A robotic finger joint is driven by a worm on a small wheel. This part holds the two in mesh and carries the joint. Datum: wheel axis y, motor toward -x.

- Wheel 7.9 mm across, on a shaft with 3 mm journals; up to 210 N on each.
- The next link's tongue, 5.8 mm thick, swings round it.
- Worm along x at z 6, within 0.06 mm. Its thrust rings are 6.285 mm across and span x ±3.2; thrust 220 N. Its shaft ends in a 2 mm journal at x 3.2 to 4.1.
- Motor flange: face at x -4.5, holes at (y, z) (7.3, 6) and (-6.7, 2.4), with M1.6 threads in the link behind. The motor's nose, 6.285 mm across, reaches on to x -3.4 and backs the rear thrust ring through a 0.2 mm shim.
- Circuit board: inner face at y 6.7. Its end needs support against knocks; the angle chip on the shaft's axis stays free.
- 1,500 a year.

The 0.06 mm allowed between worm and wheel rules out a split housing. Worm chamber and shaft seats are cut in one piece of 7075-T6, and the chamber is reamed.

The fork's cheeks are 1.9 mm thick with a gap of 6.2 mm, 0.2 mm clear of the tongue on each side. Their 4.5 mm bores take bronze bushes for the 3 mm journals. The 6.3 mm chamber lies above and breaks through into the gap, which is where worm and wheel meet. It ends in a 0.9 mm nose wall that backs the front thrust ring and holds a 3 mm bush for the shaft's end. The nose's rounding thins this wall to 0.25 mm at the chamber's top edge. The gap cuts away the bottom quarter of the wall's edge, so the other three carry the thrust. Were the whole top quarter that thin, its 73 N would shear 4.9 x 0.25 mm at 60 MPa, and the alloy bears about 330.

At the back, a 1.5 mm flange with two ears follows the motor's flange. Two screws clamp both to the link, so the motor needs no fixing of its own. On the +y side a ledge rises 1.7 mm to carry the board's end, cut away round the angle chip.

The model, in build123d:

```python
"""Gear head. Fork for the wheel's bushes, chamber for the worm, a ledge for the board's end, and a flange that clamps the motor's to the link behind."""

import math
from types import SimpleNamespace
from build123d import *

SMALL = SimpleNamespace(  # the fifteen drives in the digits, 64 x 17 = 1088:1; at friction 0.1 the peak takes 123 of the gearmotor's 160 N mm
    module=0.4, teeth=17, worm_d=5.2, worm_l=3.8, centres=6, face=3, rim=7.9, hub=3, hex=3.4, corners=3.85, journal=3, bearing=4.5, gap=3.1, shoulder=2.9, ends=(-5.4, 5.4),
    motor_d=12, motor_l=15.8, motor_x=-4.5, chamber=6.3, axle=2.5, flat=1, race=4.1, balls=9, rated=0.25, peak=0.75, speed=200)
BALL = 1
RING_FLOOR = 0.3
BUSH_D = 3
NOSE_WALL = 0.9
HEAD_HALF, HEAD_R, HEAD_TOP, HEAD_NOSE_R = 5, 4, 9.9, 2.2
FLANGE_T, FLANGE_LOW, EARS = 1.5, 4.4, [(7.3, 6, 1.4), (-6.7, 2.4, 1.4)]  # the two screws beside the motor: y, z and the radius round them
TONGUE_R = 3.3
BARREL_WALL = 0.6
MOTOR_R = SMALL.motor_d / 2 + BARREL_WALL
RECESS = 5.6  # side face of the link behind, under the circuit board
BOARD_GAP = 1.1
LEDGE_R, LEDGE_START = 2.9, -1.5  # the board's end lies on a ledge of the gear head, round the angle chip
CUT, KEEP = Mode.SUBTRACT, Mode.INTERSECT


def front(x):
    """Sketch plane (y, z) at x; it extrudes toward +x."""
    return Plane.YZ.offset(x)


def side(y):
    """Sketch plane (x, z) at y; it extrudes toward -y."""
    return Plane.XZ.offset(-y)


def closed(corners):
    """A face from corners that are a point, the three points of an arc, or more on a spline, joined by lines."""
    edges = []
    for this, following in zip(corners, corners[1:] + corners[:1]):
        if len(this) > 2:
            edges.append(Edge.make_three_point_arc(*this) if len(this) == 3 else Edge.make_spline(this))
        if (following[0] - this[-1]).length > 1e-6:
            edges.append(Edge.make_line(this[-1], following[0]))
    face = Face(Wire(edges))
    return face if face.normal_at().Z > 0 else -face


def outline(points, radius=0):
    """A polygon; a third number rounds that corner."""
    corners = []
    for before, this, after in zip(points[-1:] + points[:-1], points, points[1:] + points[:1]):
        p, r = Vector(this[:2]), this[2] if len(this) > 2 else radius
        u, v = (Vector(before[:2]) - p).normalized(), (Vector(after[:2]) - p).normalized()
        half = math.radians(u.get_angle(v)) / 2
        corners.append([p + u * (r / math.tan(half)), p + (u + v).normalized() * (r / math.sin(half) - r), p + v * (r / math.tan(half))] if r else [p])
    return closed(corners)


def polar(r, angle):
    return Vector(r * math.cos(angle), r * math.sin(angle))


def belt(circles):
    """The outline that runs anticlockwise round circles (x, y, r); a negative radius is a hollow, 0 a corner."""
    normals = [math.atan2(b[1] - a[1], b[0] - a[0]) - math.acos((a[2] - b[2]) / math.dist(a[:2], b[:2])) for a, b in zip(circles, circles[1:] + circles[:1])]
    corners = []
    for (x, y, r), enter, leave in zip(circles, normals[-1:] + normals[:-1], normals):
        turn = (leave - enter) % math.tau - (math.tau if r < 0 else 0)
        corners.append([Vector(x, y) + polar(r, enter + turn * k / 2) for k in range(3 if r else 1)])
    return closed(corners)


def rectangle(u0, u1, v0, v1, radius=0):
    return outline([(u0, v0), (u1, v0), (u1, v1), (u0, v1)], radius)


def turned(profile, at=(0, 0, 0), axis=(0, 0, 1), mode=Mode.ADD):
    """Revolves a profile of (radius, length) about an axis."""
    revolve(Plane(at, z_dir=axis).location * (Plane.XZ * outline(profile)), Axis(at, axis), mode=mode)


def bore(at, into, d, depth, lead=0):
    """A flat-bottomed hole, with a lead-in chamfer if asked."""
    mouth = [(d / 2 + lead, 0), (d / 2, lead)] if lead else [(d / 2, 0)]
    turned([(0, 0), *mouth, (d / 2, depth), (0, depth)], at, into, CUT)


def ring_back(size):
    """From the worm's middle to the back of either thrust ring."""
    return size.worm_l / 2 + BALL + RING_FLOOR


def nose_end(size):
    return ring_back(size) + NOSE_WALL


def shoulder():
    """Corners and circles (y, z, r) of the step over a joint board, and of the ear above it."""
    y, _, r = EARS[0]
    return [(y + r, FLANGE_LOW, 0), EARS[0], (0, SMALL.centres, MOTOR_R)]


def eared_flange(half, low):
    return belt([(half, low, 0), (half, FLANGE_LOW, 0), *shoulder(), EARS[1], (-HEAD_HALF, low, 0)])


back, nose, r = SMALL.motor_x, nose_end(SMALL), HEAD_NOSE_R
with BuildPart() as part:
    extrude(side(HEAD_HALF) * outline([(back, -HEAD_R, HEAD_R), (nose, -HEAD_R, HEAD_R), (nose, HEAD_TOP, r), (back, HEAD_TOP)]), 2 * HEAD_HALF)
    crown = outline([(-HEAD_HALF, -HEAD_R - 1), (HEAD_HALF, -HEAD_R - 1), (HEAD_HALF, HEAD_TOP, 3.5), (-HEAD_HALF, HEAD_TOP, 3.5)])
    extrude(front(back) * crown, nose - back, mode=KEEP)
    extrude(front(back) * eared_flange(HEAD_HALF, 0), FLANGE_T)
    with BuildSketch(side(RECESS + BOARD_GAP)):
        add(outline([(back, -HEAD_R, HEAD_R), (nose, -HEAD_R, HEAD_R), (nose, FLANGE_LOW), (back, FLANGE_LOW)]))
        add(belt([(0, 0, LEDGE_R), (back, 0, LEDGE_R)]), mode=CUT)
        add(rectangle(back, LEDGE_START, -HEAD_R, 0), mode=CUT)
    extrude(amount=RECESS + BOARD_GAP - HEAD_HALF)
    extrude(front(back) * rectangle(-SMALL.gap, SMALL.gap, -HEAD_R - 1, TONGUE_R + 0.3), nose - back, mode=CUT)
    bore((back, 0, SMALL.centres), (1, 0, 0), SMALL.chamber, nose - NOSE_WALL - back)
    bore((back, 0, SMALL.centres), (1, 0, 0), BUSH_D, nose - back)
    bore((0, HEAD_HALF, 0), (0, -1, 0), SMALL.bearing, 2 * HEAD_HALF)  # the lead-in is on the bushes, as a chamfer mill would cut the ledge
    for y, z, _ in EARS:
        bore((back, y, z), (1, 0, 0), 1.7, FLANGE_T)

result = part.part
```
